This is the turning top of a drone's outrunner motor. It joins magnet ring, shaft and propeller. Datum: the ring's upper face, z up.

- Magnet ring below: 91 mm outside, 87 mm bore. Its magnets line that bore from z = -2 down and leave 82 mm between them.
- Shaft: 15.05 mm seat, then an 18 mm head, 1.5 mm thick, with its underside at z = 10.3. The head must take the bell's lift.
- Propeller: flat 40 mm hub seated at z = 12, with four M3 screws on a 29 mm circle. It centres on the shaft, not on this part.
- Fixed parts beneath: windings between radii 28 and 38 mm and a bearing tower within 16 mm, both up to z = 1.
- Air must leave the windings near the rim.
- Peak load: 159 N lift, 5 N m, 4,750 rpm. The rotor is balanced after assembly and needs somewhere to add weight.
- Spray mist. 2,400 a year.

Balance depends on ring, shaft and propeller sharing one axis. The bell is therefore turned from 6061, with the ring's spigot and the shaft's bore cut in one chucking.

The spigot is 86.96 mm across and 1.8 mm deep, which leaves 0.04 mm for adhesive. The 15 mm bore is a press fit. An 18.4 mm recess lets the shaft's head sit 0.2 mm below the top, so the propeller bears on the bell and not on the head.

The ceiling is at z = 2.5, 1.5 mm clear of windings and tower. From there to the top is 9.5 mm of metal for the propeller's M3 threads. The torque passes straight from ring to propeller through them: 5 N m at 14.5 mm is 86 N a screw.

The crown slopes down to a thin rim. A ring pocket between radii 19 and 30 mm, up to z = 5.5, saves mass and holds balancing putty. Twelve slots, 12 mm wide, let air out under the rim.

The part in CadQuery (millimetres):

```python
"""Motor bell."""

import cadquery as cq

BOND = 0.04
MOTOR_D = 91
SHAFT_SEAT = 15
HEAD_D, HEAD_T, HEAD_PLAY = 18, 1.5, 0.2  # the shaft's head takes the thrust from the bell
RING_BORE = 87
BELL_RIM, BELL_CONE, BELL_H, BELL_SPIGOT, BELL_BORE, BELL_CEILING = 4, 10, 12, 1.8, 82, 2.5
BELL_VENTS, BELL_VENT_W = 12, 12
BELL_POCKET = (19, 30, 5.5)  # inner radius, outer radius, ceiling
HUB_D = 40
PROP_PCD = 29

BELL_CROWN = [(HUB_D / 2, BELL_H), (HUB_D / 2, BELL_CONE), (MOTOR_D / 2 - 1, BELL_RIM + 0.5), (MOTOR_D / 2, BELL_RIM - 0.5)]
BELL_SKIRT = [((RING_BORE - BOND) / 2 - 0.3, -BELL_SPIGOT), ((RING_BORE - BOND) / 2, 0.3 - BELL_SPIGOT), ((RING_BORE - BOND) / 2, 0), (MOTOR_D / 2, 0)]
HEAD_SEAT = BELL_H - HEAD_T - HEAD_PLAY
BELL_RECESS = [(HEAD_D / 2 + HEAD_PLAY, BELL_H), (HEAD_D / 2 + HEAD_PLAY, HEAD_SEAT)]

inner, outer, ceiling = BELL_POCKET
pocket = (
    cq.Workplane("XZ")
    .polyline([(inner, 0), (outer, 0), (outer, ceiling), (inner, ceiling)])
    .close()
    .revolve(360, (0, 0, 0), (0, 1, 0))
)

bell = (
    cq.Workplane("XZ")
    .polyline([(SHAFT_SEAT / 2, HEAD_SEAT), *BELL_RECESS[::-1], *BELL_CROWN, *BELL_SKIRT[::-1],
               (BELL_BORE / 2, -BELL_SPIGOT), (BELL_BORE / 2, BELL_CEILING), (SHAFT_SEAT / 2, BELL_CEILING)])
    .close()
    .revolve(360, (0, 0, 0), (0, 1, 0))
    .cut(pocket)
    .copyWorkplane(cq.Workplane("XY", origin=(0, 0, -BELL_SPIGOT)))
    .polarArray(BELL_BORE / 2 + 2, 180 / BELL_VENTS, 360, BELL_VENTS)
    .rect(10, BELL_VENT_W)
    .cutBlind(BELL_SPIGOT + BELL_CEILING)
    .copyWorkplane(cq.Workplane("XY", origin=(0, 0, BELL_H)))
    .polarArray(PROP_PCD / 2, 0, 360, 4)
    .hole(3)
)

result = bell
```
